- Lower half of a cable clamp on the front of a gantry's carriage plate; it keeps leads off a ram that slides past.
- Datum: the clamp's middle on the cables' centre plane, which lies 23 mm from the plate.
- Cables, position and diameter in mm: −22, 5; −15, 5; −8, 5; 4, 8; 20, 10.
- An upper half, 12 mm high, closes on the centre plane.
- The plate has M5 threads at ±36 mm; screws pass through both halves.
- The ram's rack passes 50 mm from the plate.
- Load: the leads' weight and shaking at 2 m/s².
- Oil and coolant mist. Five per machine, so 150 a year.

The saddle has to lift five cables to a set height and hold them without cutting their jackets. Acetal does that and stands oil. The outline and grooves are milled from 15 mm sheet in one setting, with a 4 mm cutter that fits the 5 mm grooves, and the two long screw holes are drilled in a jig.

Its height is the given 23 mm. With the upper half and a 5 mm screw head, the clamp reaches 40 mm, which leaves 10 mm to the rack.

The 88 mm length puts more than 5 mm of material outside each screw hole. The holes are plain, 5.5 mm, because the threads are in the plate; one pair of screws then holds both halves.

Grooves are 0.2 mm shallower than half a cable, so closing the clamp grips the jackets lightly. The three 5 mm leads lie 7 mm apart, with 2 mm walls that keep them in order.

The model, in CadQuery:

```python
"""Harness saddle.

The origin is the clamp's middle on the cables' centre plane, but on one face of the sheet, which fills z = 0 to 15. The plate lies at y = -23.
"""

import cadquery as cq

CLEAR = {3: 3.4, 4: 4.5, 5: 5.5, 6: 6.6, 8: 9, 10: 11, 12: 13.5, 20: 22}

CLAMP_T, CLAMP_BITE = 15, 0.2
length, stand = 88, 23
lanes = [(-22, 5), (-15, 5), (-8, 5), (4, 8), (20, 10)]  # a lane is a cable's place and diameter
screw, screws = 5, (-36, 36)

saddle = (
    cq.Workplane("XY", origin=(0, -stand, 0))
    .box(length, stand, CLAMP_T, centered=(True, False, False))
    .edges("|Z and <Y")
    .fillet(2)
)

# The halves meet at y = 0; their grooves are a little shallow, and squeeze the cables' jackets.
for x, d in lanes:
    saddle = saddle.cut(cq.Workplane("XY").center(x, CLAMP_BITE).circle(d / 2).extrude(CLAMP_T))

screw_holes = (
    cq.Workplane("XZ", origin=(0, 1, CLAMP_T / 2))
    .pushPoints([(x, 0) for x in screws])
    .circle(CLEAR[screw] / 2)
    .extrude(stand + 2)
)

result = saddle.cut(screw_holes)
```
